A vacuum interrupter for 12 kV and 630 A needs its stationary conductor. It holds the fixed contact, closes one end of the vacuum and fastens the interrupter to its frame.

The datum is the inner face of the frame's cast-epoxy wall. The wall is 22.5 mm thick, with a 28.5 mm hole. Outside it a disc spring of the same bore is held 2.5 mm high between the wall and a copper riser. The riser's face therefore lies 25 mm out, and it must clamp on copper, not on epoxy. Its M12 screw reaches 25 mm into the conductor and is tightened to 40 N m.

Inside, a stainless end cup with a 30 mm bore has its outer face at 6 mm. The contact has a 22 mm socket whose floor is at 57 mm.

The closed contacts press toward the wall with 2,400 N. A fault brings 20 kA for 4 s. The vacuum must last as long as the switch. Yearly need: 6,000.

Cup and contact are brazed on in a vacuum furnace, so I use oxygen-free copper, which gives off little gas. The stem is turned from bar, with seats 0.08 mm under the 30 and 22 mm bores to leave room for braze.

- **Neck:** 28 mm across and 25 mm long. It passes wall and spring, so the riser tightens on its end.
- **Flange:** 39 mm across and 6 mm thick. It spreads the 2,400 N and the disc spring's pull of about 2,200 N over about 500 mm² of epoxy, about 9 MPa, and sets the cup's place.
- **Step:** the 30 mm diameter runs on for 12 mm, because the screw hole ends inside it. At 22 mm, the hole would leave only 294 mm² of copper.
- **Shank:** 22 mm, or 377 mm². At 20 kA for 4 s it warms by (53 A/mm²)² × 4 s × 2×10⁻⁸ Ωm / 3.45 MJ/m³K ≈ 65 K.

The M12 thread is 28 mm deep, as brazing leaves the copper soft. Its hole is blind, with over 9 mm of solid copper before the vacuum. The outer end is silvered after brazing.

The part in OpenSCAD (millimetres):

```openscad
// Fixed stem.

$fn = 96;

PITCH = [[3, 0.5], [4, 0.7], [5, 0.8], [6, 1], [8, 1.25], [10, 1.5], [12, 1.75]];  // ISO 261 coarse
TAP_RUN_OUT = 3;    // pitches drilled beyond a thread
DRILL_POINT = 0.18; // diameters that a drill's point adds
STEM_NECK = 25;
SHOULDER = 6;
CAP_BORE = 30;
CONTACT_T = 12;
CONTACT_SOCKET = 4;
CONTACT_AT = 65;
BOTTLE_STEM_D = 22;
RISER_THREAD = 28;
eps = 0.01;

function tap_drill(d) = round((d - lookup(d, PITCH) + 0.01) * 10) / 10;

// Points of an arc about c, from angle a to angle b.
function arc(c, r, a, b, n = $fn / 4) =
    [for (i = [0 : n]) let (t = a + (b - a) * i / n) c + r * [cos(t), sin(t)]];

// A blind thread under z = 0, with the tap drill's hole beyond it.
module tapped_hole(d, depth) {
    core = tap_drill(d) / 2;
    bottom = -depth - TAP_RUN_OUT * lookup(d, PITCH);
    rotate_extrude()
        polygon([
            [0, eps], [d / 2, eps], [d / 2, -depth], [core, -depth],
            [core, bottom], [0, bottom - 2 * DRILL_POINT * core]
        ]);
}

module underside(z) {
    translate([0, 0, z]) rotate([180, 0, 0]) children();
}

r = BOTTLE_STEM_D / 2 - 0.04;
end = CONTACT_AT - CONTACT_T + CONTACT_SOCKET;
step = CAP_BORE / 2 - 0.04;

module stem() {
    difference() {
        // The (radius, z) outline of the stem.
        rotate_extrude()
            polygon(concat(
                [[0, -STEM_NECK], [14 - 0.5, -STEM_NECK], [14, -STEM_NECK + 0.5], [14, 0]],
                [[19.5 - 0.5, 0], [19.5, 0.5]],
                arc([19.5 - 1, SHOULDER - 1], 1, 0, 90),
                [[step, SHOULDER]],
                arc([step - 1, SHOULDER + 12 - 1], 1, 0, 90),
                arc([r + 2, SHOULDER + 12 + 2], 2, 270, 180),
                [[r, end - 0.5], [r - 0.5, end], [0, end]]
            ));
        underside(-STEM_NECK) tapped_hole(12, RISER_THREAD);
    }
}

stem();
```
